A hatch in the underside of a robot's arm gives access to the cable harness. The part that shuts it also carries the block to which the harness is tied. Positions count from the hatch's centre, x along the arm.

- Hatch: 70 mm along x, 58 mm across, corner radius 10 mm.
- Arm: four M3 threads at x = ±40.5, y = ±28 mm.
- Cable block, inside: foot 32 x 30 mm, two M4 threads at x = 0, y = ±8 mm, screwed from outside.
- Two cable ties hold the harness to the block. Each is rated at 220 N, and together they may pull the block into the arm.
- The part and the block must be earthed to the painted aluminium arm.
- IP40, indoors; 500 a year.

A flat sheet does the whole job, so I cut it by laser from 5052-H32, 1.5 mm thick, and paint it. The flat pattern needs no tool.

It measures 92 x 70 mm with 5 mm corners. That overlaps the hatch by 11 mm at the ends, where the screws are, and by 6 mm at the sides.

The worst pull is 2 x 220 N, or 220 N to each side. It reaches the sheet through the block's two screws, each 21 mm from the hatch's edge. If only the two long sides bear it, the mean stress across the sheet at a screw hole is 220 x 21 / (87.5 x 1.5² / 6) = 141 MPa, below the sheet's yield of about 190 MPa.

Four 3.4 mm holes take the M3 screws, and two 4.5 mm holes the block's M4. The paint is masked on the land and under the screw heads, so bare metal and serrated washers make the earth path.

The model, in FreeCAD:

```python
"""Arm lid. Shuts the hatch, and carries the cable saddle."""

import FreeCAD as App
import Part
from FreeCAD import Vector

LID = 1.5  # thickness of the sheet
CLEAR = {3: 3.4, 4: 4.5, 5: 5.5, 6: 6.6, 8: 9}


def pairs(*points):
    return [(x, side * y) for x, y in points for side in (-1, 1)]


ARM_HATCH_X = 150
ARM_LID = (92, 70)
ARM_LID_SCREWS = pairs((ARM_HATCH_X - 40.5, 28), (ARM_HATCH_X + 40.5, 28))
SADDLE_SPAN = 16


def oblong(length, width, corner, thickness):
    box = Part.makeBox(length, width, thickness, Vector(-length / 2, -width / 2, 0))
    upright = [e for e in box.Edges if e.BoundBox.ZLength > thickness / 2]
    return box.makeFillet(corner, upright)


def lid(length, width, corner, screws, *openings, thickness=LID):
    """A flat sheet with holes for M3 screws; openings are (points, diameter)."""
    sheet = oblong(length, width, corner, thickness)
    for points, d in ((screws, CLEAR[3]), *openings):
        for x, y in points:
            sheet = sheet.cut(Part.makeCylinder(d / 2, thickness, Vector(x, y, 0)))
    return sheet


SADDLE_THREADS = pairs((0, SADDLE_SPAN / 2))

result = lid(*ARM_LID, 5, [(x - ARM_HATCH_X, y) for x, y in ARM_LID_SCREWS], (SADDLE_THREADS, CLEAR[4]))
Part.show(result)
```
